- **Job:** the soft palm surface of a pliers grip, on a rigid PVC core. It keeps the hand from sliding forward to the jaws or off the rear.
- **Datum:** pivot, in the core's middle plane; x along the handle, y toward the palm.
- **Core:** 14 mm thick, with a recess in both faces whose floor is 6 mm from the middle plane. The recess is bordered through (23, 3.5), (45, −2.5), (78, −4.5) and (117, −16), and is open toward the palm.
- **Core's palm side:** (30.7, 14), (36, 7.3), (60, 4), (90, −0.2), (118, −9.7); rear end at x = 128.
- **Key holes in both faces:** diameters at the middle plane, from which each hole widens outward at 2° a side, by 0.4 mm in diameter up to the recess floor. 3 mm at (26.5, 10), right through; 2.5 mm at (56, −1) and (84, −4), which open into the tang's socket (its walls lie 4.0 and 3.5 mm from the middle plane there) and must not block it; 3.5 mm, right through, at (115.5, −13.5) and (121, −15).
- **Load:** 455 N from the palm, around x = 95.
- **Surroundings:** sweat, oil, damp.
- **Quantity:** 200,000 a year, one shape for left and right handles.

The cushion has to be soft yet stay put under 455 N, so it is moulded directly onto the core as a second shot. The material is a TPE grade that bonds to PVC. It also fills the key holes. The three that run right through tie its two faces together; the two plugs over the socket end at the socket's wall and, being widest outside, only keep it from sliding, so there the bond must hold it down.

It is 15.6 mm thick overall: 1.8 mm over the recess floor, standing 0.8 mm proud of the core's faces so that the hand meets the soft material first. Along the palm side it adds about 1.5 to 2.7 mm. At its border it fills the recess up to the step and laps about 0.7 mm over the core's face with a steep edge, so there is no thin edge to peel.

In front it rises about 7 mm into a thumb guard, which stops the hand sliding toward the jaws. At the rear it flares slightly and wraps past the core's end. The sides round smoothly into flat faces. Both halves are alike about the middle plane, so the same shape serves either handle.

The part in CadQuery (millimetres):

```python
"""Cushion."""

import math
import cadquery as cq

FIELD_L, FIELD_W = 140, 30  # clear of tang and grip
MOUTH = 12.3  # front face of the grip
TANG = [(10, -2.2, 9.8, 13), (12, -0.9, 8.1, 10.4), (22, -1.8, 6.6, 8.8), (92, -9.2, -3.2, 6.4), (103, -10.3, -5.3, 6), (110, -11, -7.4, 5.7)]
TANG_EDGE_R, FORGE_DRAFT = 1.2, 5
BOND_LINE = 0.15  # glue between tang and socket
CORE_T, CUSHION_T = 14, 15.6
SEAM = 0.15  # the mould's parting line, along the core's side
SEAT_DEPTH = 1  # recess that keys the cushion
ROUNDING = [(0, 0), (0.25, 0.025), (0.5, 0.11), (0.7, 0.25), (0.85, 0.45), (0.95, 0.7), (1, 1)]
CORE = [
    (7, 9, 16, 9), (6.5, 5, 16, 5), (7, 1.5, 16, 1), (9, -0.7, 16.5, -0.5),  # nose, cut off at the mouth
    (14, -3.3, 18.5, -2.3), (20, -5.3, 22, -3.7), (27, -6.7, 27, -5), (30, -7.2, 29.5, -5.5),  # collar
    (31.2, -6.9, 30.7, -5.2), (32.5, -6.5, 32, -4.8), (35, -6.6, 35, -4.9),  # step
    (42, -7, 42, -5.3), (57, -8, 57, -6.3), (71, -9, 71, -7.3), (81.5, -10, 81.5, -8.3), (92, -12, 92.5, -10.3),  # finger side
    (102, -15, 103, -13), (112.5, -19.5, 113, -17),
    (120, -23, 118.5, -19.5), (123, -23.7, 120.5, -20), (126.7, -22, 122.5, -19.3), (128.2, -18, 123, -17.7),  # end
    (126, -14.5, 121, -16.7), (118, -9.7, 116, -14), (105, -3.6, 103.5, -8.5), (90, -0.2, 89, -5),  # palm side
    (75, 2, 74.5, -2.5), (60, 4, 60, -1), (45, 6, 45, 0.5), (36, 7.3, 34, 1.5), (32, 10, 29, 5.5),
    (30.7, 14, 27.5, 9.5), (29.8, 16, 27, 11), (28.3, 16.5, 26, 11.7), (25, 15.5, 24, 11.7),  # guard
    (18, 13.5, 20, 11), (11, 11.5, 17, 10.3),
]
CUSHION = [
    (28.5, 14.7, 26.5, 11), (25, 13.6, 25, 11), (22.5, 12, 23.7, 10.3), (21.5, 9, 23, 8.5),  # front
    (21.5, 3, 23, 3.5), (23.3, -1.2, 24.5, 0), (27, -2.8, 27.5, -1.2), (35, -3.5, 35, -2),
    (45, -4, 45, -2.5), (63, -5, 63, -3.5), (78, -6, 78, -4.5), (91, -8, 91.5, -6.5), (101, -11, 101.5, -9.5),  # border
    (110, -14.5, 110.5, -13), (117, -17.5, 117, -16), (122, -19, 120.5, -17), (126.5, -18.3, 122.5, -17),
    (129.3, -16.3, 123.5, -16.7), (130.6, -14.2, 124, -16.2), (129.8, -13, 123.5, -15.7), (126.5, -11.8, 122, -15),  # flare
    (120, -9, 117.5, -13.5), (110, -4, 107.5, -10), (99, 0, 97.5, -6.3), (87, 3, 86, -3.3), (73, 5, 72.5, -1.7),  # palm side
    (57, 6.5, 56.5, -0.5), (45, 7.5, 44, 0.5), (38, 8.5, 35.5, 1.5), (34.8, 10.7, 30.5, 4.5),
    (33, 13.5, 28.5, 8), (31.8, 15, 27.7, 10),  # thumb guard
]
BORDER = 18  # so many of the cushion's points border the core's faces
KEYS = [(26.5, 10, 3), (56, -1, 2.5), (84, -4, 2.5), (115.5, -13.5, 3.5), (121, -15, 3.5)]
KEY_DRAFT = 2


def tang_section(inner, outer, thick, gap):
    """Across the tang, drafted from the middle plane."""
    mid = (inner + outer) / 2
    w, h = (outer - inner) / 2 + gap, thick / 2 + gap
    top = w - h * math.tan(math.radians(FORGE_DRAFT))
    corners = [(w, 0), (top, h), (-top, h), (-w, 0), (-top, -h), (top, -h)]
    outline = cq.Wire.makePolygon([cq.Vector(mid + x, y, 0) for x, y in corners], close=True)
    return cq.Sketch().face(outline).vertices(">Y or <Y").fillet(TANG_EDGE_R + gap).reset()


def tang(gap=0):
    """The forged tang with its round end, or the socket that lies a gap away from it."""
    sections = [tang_section(*row, gap).moved(cq.Location(cq.Vector(0, 0, x))) for x, *row in TANG]
    rod = cq.Workplane("YZ").placeSketch(*sections).loft(ruled=True)

    x, inner, outer, thick = TANG[-1]
    mid = (inner + outer) / 2
    half = (
        tang_section(inner, outer, thick, gap)
        .push([(mid + thick, 0)])
        .rect(2 * thick, 2 * thick, mode="s")
        .reset()
    )
    end = (
        cq.Workplane("YZ", origin=(x, 0, 0))
        .placeSketch(half)
        .revolve(180, (mid, 0, 0), (mid, 1, 0))
    )
    return rod.union(end)


def level(rows, points):
    """A smooth, flat outline, which has a point for each row."""
    steps = [0.0]
    for a, b in zip(rows, rows[1:] + rows[:1]):
        steps.append(steps[-1] + math.dist(a[:2], b[:2]))
    return cq.Wire.assembleEdges([cq.Edge.makeSpline(points, periodic=True, parameters=steps)])


def pad(rows, thick):
    """The upper half of a grip's body, which rounds from the parting line up to a flat face."""
    outlines = [
        level(rows, [cq.Vector(x + (u - x) * inset, y + (v - y) * inset, rise * thick / 2) for x, y, u, v in rows])
        for rise, inset in ROUNDING
    ]
    return cq.Workplane(obj=cq.Solid.makeLoft(outlines))


def core_half():
    """The upper half of the hard core, without its socket."""
    seam = [cq.Vector(x, y, 0) + cq.Vector(x - u, y - v, 0).normalized() * SEAM for x, y, u, v in CORE]
    rim = cq.Solid.extrudeLinear(level(CORE, seam), [], cq.Vector(0, 0, SEAM))
    behind_mouth = cq.Workplane("YZ", origin=(MOUTH, 0, 0)).rect(FIELD_L, FIELD_L).extrude(FIELD_L)
    seat = (
        cq.Workplane("XY", origin=(0, 0, CORE_T / 2 - SEAT_DEPTH))
        .spline([row[2:] for row in CUSHION[:BORDER]])
        .lineTo(FIELD_L, 0)
        .lineTo(FIELD_L, FIELD_W)
        .close()
        .extrude(2 * SEAT_DEPTH)
    )
    core = pad(CORE, CORE_T).union(cq.Workplane(obj=rim)).intersect(behind_mouth).cut(seat)
    for x, y, d in KEYS:
        top_r = d / 2 + CUSHION_T / 2 * math.tan(math.radians(KEY_DRAFT))
        key = cq.Solid.makeCone(d / 2, top_r, CUSHION_T / 2, cq.Vector(x, y, 0))
        core = core.cut(cq.Workplane(obj=key))
    return core


def cushion_half():
    """The upper half of the cushion's outer shape."""
    return pad(CUSHION, CUSHION_T)


result = (
    cushion_half()
    .cut(core_half())
    .mirror("XY", union=True)
    .cut(tang(BOND_LINE))
)
```
